- Closes the terminal box on top of a coolant pump's motor. Behind it lie mains splices, which a fitter reaches to join the leads for 115 or 230 V.
- Datum: the middle of the lower edge of the box's upright mouth, seen from outside. The mouth is 34 mm high and 93 mm wide over its walls at the foot; the side walls lean in by 1 degree.
- Two bosses of 6 mm diameter, tapped M3, stand 2 mm proud of the mouth: one 39 mm left and 23 mm up, the other 39 mm right and 11 mm up. The screws carry toothed washers.
- A sponge gasket, 3 mm thick, covers the mouth and must be squeezed to 2 mm.
- On the left wall a conduit hub begins 8.8 mm behind the mouth.
- Coolant splashes from all sides. Exposed metal must be earthed.
- One per pump, 3,000 a year.

A flat plate seated on the two bosses gives the gasket its 2 mm at the screws, however hard they are turned. The lid is 1 mm steel DC01, laser-cut, bent and painted against the coolant. The toothed washers bite through the paint, so the screws should earth it; this is to be tested.

Each side folds back into a lip with a 1 mm inside radius. The lips stand 93.6 mm apart, which leaves 0.3 mm per side at the foot of the box and more above, where the walls lean in. They reach 7 mm back from the plate's inside face. Less the 2 mm gap, they cover 5 mm of wall, shield the gasket's ends from splash and stop 3.8 mm short of the conduit hub. The top and bottom edges are plain and rely on the gasket alone.

The 3.4 mm holes lie opposite each other about the plate's centre, so the lid fits either way up.

The model, in OpenSCAD:

```openscad
// Box lid. Its inside face is z = 0, and a lip folds round each side of the box.
// The origin lies 2 mm in front of the mouth's datum. Seen from outside, x runs to the left, y up and z into the box.

$fn = 96;

BOX_W = 93;
BOX_H = 34;
LID_T = 1;
LID_LIP = 7.5;
LID_SCREWS = [[39, 23], [-39, 11]];
LID_HOLE = 3.4;

half = BOX_W / 2 + 0.3 + LID_T / 2;
bend = 1.5 * LID_T;  // radius at the middle of the sheet
eps = 0.01;

// Area inside the fold line, grown by d, with its top edge at y = top
module trough(d, top) {
    hull() {
        for (x = [-1, 1] * (half - bend))
            translate([x, bend]) circle(r = bend + d);
        translate([-half - d, bend])
            square([2 * (half + d), top - bend]);
    }
}

module profile() {
    difference() {
        trough(LID_T / 2, LID_LIP);
        trough(-LID_T / 2, LID_LIP + eps);
    }
}

difference() {
    translate([0, BOX_H, -LID_T / 2])
        rotate([90, 0, 0])
            linear_extrude(height = BOX_H) profile();

    for (p = LID_SCREWS)
        translate([p[0], p[1], -LID_T - eps])
            cylinder(d = LID_HOLE, h = LID_T + 2 * eps);
}
```
